The horizontal arm of a sun tracker turns on a vertical axis and carries an upright; five a year, dry use. Datum: that axis at the arm's underside, x towards the upright. Two flanged bearings, 32 × 7 mm with 35 × 1.5 mm flanges, sit on the axis, flanges outward, 24.4 mm between seats. A 37 mm gearbox stands at x = 55 with its face 2.5 mm up, four M3 screws on a 31 mm circle (±30° and ±90° from x) and a 12 mm boss at x = 48 pointing down. An M4 stop screw sits at x = 25. The upright, 40 × 25 mm, stands on top at x = 115 over a block with a 15.95 mm spigot and two M5 screws 25 mm apart, driven from below. The rear side carries a home sensor (two M2.5, x = ±7, 11 mm up) and a cable clamp (M3, x = −19, 7 mm up). Wires enter from above near the axis, pass behind the gearbox and rise into the block. Worst loads, through the upright: 100 N down at x = −32, or 16 N·m of twist.

Two spaced bearings, a sunk gearbox and hidden wires all suit a hollow section. Stock 6061 tube, 40 × 25 × 2.5 mm, is sawn to 158 mm, milled on four sides and black anodised.

Both bearing seats are bored through the broad walls to 31.98 mm for a light press. Spot faces 0.3 mm deep square the flanges, whatever the raw tube measures.

A 37.6 mm opening lets the gearbox down onto the lower wall. It thins the side walls to 1.2 mm, and a notch cuts the front one, so this is the weakest section: 100 N × 87 mm over about 240 mm³ gives 36 MPa. Its strength in twist is to be tested.

Wires dive through a 9 mm hole on top. Two 28 × 12 mm slots in the rear wall lead them out and in again past the gearbox. Two 9.5 mm holes underneath admit the M5 screws and their driver. A further 9 mm hole in the front wall passes a lead.

The model, in FreeCAD:

```python
"""Lower arm. The origin is the brief's, but x points away from the upright: the brief's x = 55 is -55 here. The rear side is at +y."""

import math
import FreeCAD as App
import Part
from FreeCAD import Vector

CLEAR = {2: 2.4, 3: 3.4, 4: 4.5, 5: 5.5}
FINE_EDGE = 0.3
PRESS = 0.02
SPIGOT_PLAY = 0.05
TUBE_W, TUBE_H, TUBE_WALL = 40, 25, 2.5
NOSE = 26
ARM_L = 132
UPRIGHT_X = 115
POCKET_D = 37.6
NOTCH_W = 9
NOTCH_H = 10
NOTCH_CORNER = 3.5
LOOM_SLOT_X, BYPASS_X, LOOM_SLOT_L, LOOM_SLOT_W = -85, -30, 28, 12
WIRE_HOLE, DIVE_X, DIVE_Y, BLUE_X, BLUE_Z = 9, -29, -9, -38, 14.5
BLOCK_SPIGOT_D = 16
BLOCK_SCREWS = 25
ACCESS_D = 9.5
CLAMP_X = 19
CLAMP_Z = 7
MODULE = 0.8
WHEEL_TEETH = 80
PINION_TEETH = 40
CENTRES = MODULE * (WHEEL_TEETH + PINION_TEETH) / 2
BEARING_D = 32
SPOT_D = 35.6
SPOT_DEPTH = 0.3
MOTOR_OFFSET = 7
MOTOR_BOSS_D = 12
MOTOR_PCD = 31
STOP_R = 25
REED_SCREWS = 14
REED_SCREW_Z = 11
REED_THREAD = 2.5
MOTOR_X = -CENTRES - MOTOR_OFFSET


def polar(radius, angle):
    return radius * math.cos(math.radians(angle)), radius * math.sin(math.radians(angle))


GEARBOX_HOLES = [polar(MOTOR_PCD / 2, 90 + 60 * k) for k in range(6)]
MOTOR_HOLES = GEARBOX_HOLES[:4]


def wall_hole(d, x, y, z=0):
    """A hole through the floor or the top wall, from its lower face at z."""
    return Part.makeCylinder(d / 2, TUBE_WALL, Vector(x, y, z))


def side_hole(d, x, z, y=TUBE_W / 2 - TUBE_WALL):
    """A hole through a side wall, from its face at the lower y."""
    return Part.makeCylinder(d / 2, TUBE_WALL, Vector(x, y, z), Vector(0, 1, 0))


def loom_slot(x):
    """A slot through the rear side wall, at half the tube's height."""
    r = LOOM_SLOT_W / 2
    a = LOOM_SLOT_L / 2 - r
    y, z = TUBE_W / 2, TUBE_H / 2
    p1, p2 = Vector(x - a, y, z - r), Vector(x + a, y, z - r)
    p3, p4 = Vector(x + a, y, z + r), Vector(x - a, y, z + r)
    wire = Part.Wire([
        Part.LineSegment(p1, p2).toShape(),
        Part.Arc(p2, Vector(x + a + r, y, z), p3).toShape(),
        Part.LineSegment(p3, p4).toShape(),
        Part.Arc(p4, Vector(x - a - r, y, z), p1).toShape(),
    ])
    return Part.Face(wire).extrude(Vector(0, -TUBE_WALL, 0))


def joint_tube(length):
    """What this arm and the upright share: bearing seats, motor pocket and the holes for stop, sensor and loom."""
    tube = Part.makeBox(length + NOSE, TUBE_W, TUBE_H, Vector(-length, -TUBE_W / 2, 0))
    tube = tube.cut(Part.makeBox(length + NOSE, TUBE_W - 2 * TUBE_WALL, TUBE_H - 2 * TUBE_WALL,
                                 Vector(-length, -TUBE_W / 2 + TUBE_WALL, TUBE_WALL)))
    tube = tube.cut(Part.makeCylinder((BEARING_D - PRESS) / 2, TUBE_H))
    for z in (0, TUBE_H):
        tube = tube.cut(Part.makeCylinder(SPOT_D / 2, 2 * SPOT_DEPTH, Vector(0, 0, z - SPOT_DEPTH)))
    seats = [e for e in tube.Edges
             if isinstance(e.Curve, Part.Circle) and e.Curve.Radius < BEARING_D / 2
             and abs(e.CenterOfMass.z - TUBE_H / 2) > TUBE_H / 2 - TUBE_WALL / 2]
    tube = tube.makeChamfer(FINE_EDGE, seats)
    tube = tube.cut(Part.makeCylinder(POCKET_D / 2, TUBE_H, Vector(MOTOR_X, 0, TUBE_WALL)))
    holes = [wall_hole(CLEAR[3], MOTOR_X + x, y) for x, y in MOTOR_HOLES]
    holes.append(wall_hole(MOTOR_BOSS_D + SPIGOT_PLAY, -CENTRES, 0))
    holes.append(wall_hole(CLEAR[4], -STOP_R, 0))
    holes += [side_hole(REED_THREAD, s * REED_SCREWS / 2, REED_SCREW_Z) for s in (-1, 1)]
    holes.append(loom_slot(LOOM_SLOT_X))
    return tube.cut(holes)


tube = joint_tube(ARM_L)

top = TUBE_H - TUBE_WALL
holes = [
    wall_hole(BLOCK_SPIGOT_D, -UPRIGHT_X, 0, top),
    wall_hole(WIRE_HOLE, DIVE_X, DIVE_Y, top),
]
for s in (-1, 1):
    holes.append(wall_hole(CLEAR[5], -UPRIGHT_X, s * BLOCK_SCREWS / 2, top))
    holes.append(wall_hole(ACCESS_D, -UPRIGHT_X, s * BLOCK_SCREWS / 2))

holes.append(loom_slot(BYPASS_X))
holes.append(side_hole(2 * 1.5, CLAMP_X, CLAMP_Z))

notch = Part.makeBox(NOTCH_W, TUBE_WALL, 2 * NOTCH_H,
                     Vector(MOTOR_X - NOTCH_W / 2, -TUBE_W / 2, TUBE_H - NOTCH_H))
notch = notch.makeFillet(NOTCH_CORNER, [e for e in notch.Edges if e.BoundBox.YLength > TUBE_WALL / 2
                                        and abs(e.Length - TUBE_WALL) < 1e-6])
holes.append(notch)
holes.append(side_hole(WIRE_HOLE, BLUE_X, BLUE_Z, -TUBE_W / 2))

arm = tube.cut(holes).removeSplitter()

result = arm
Part.show(result)
```
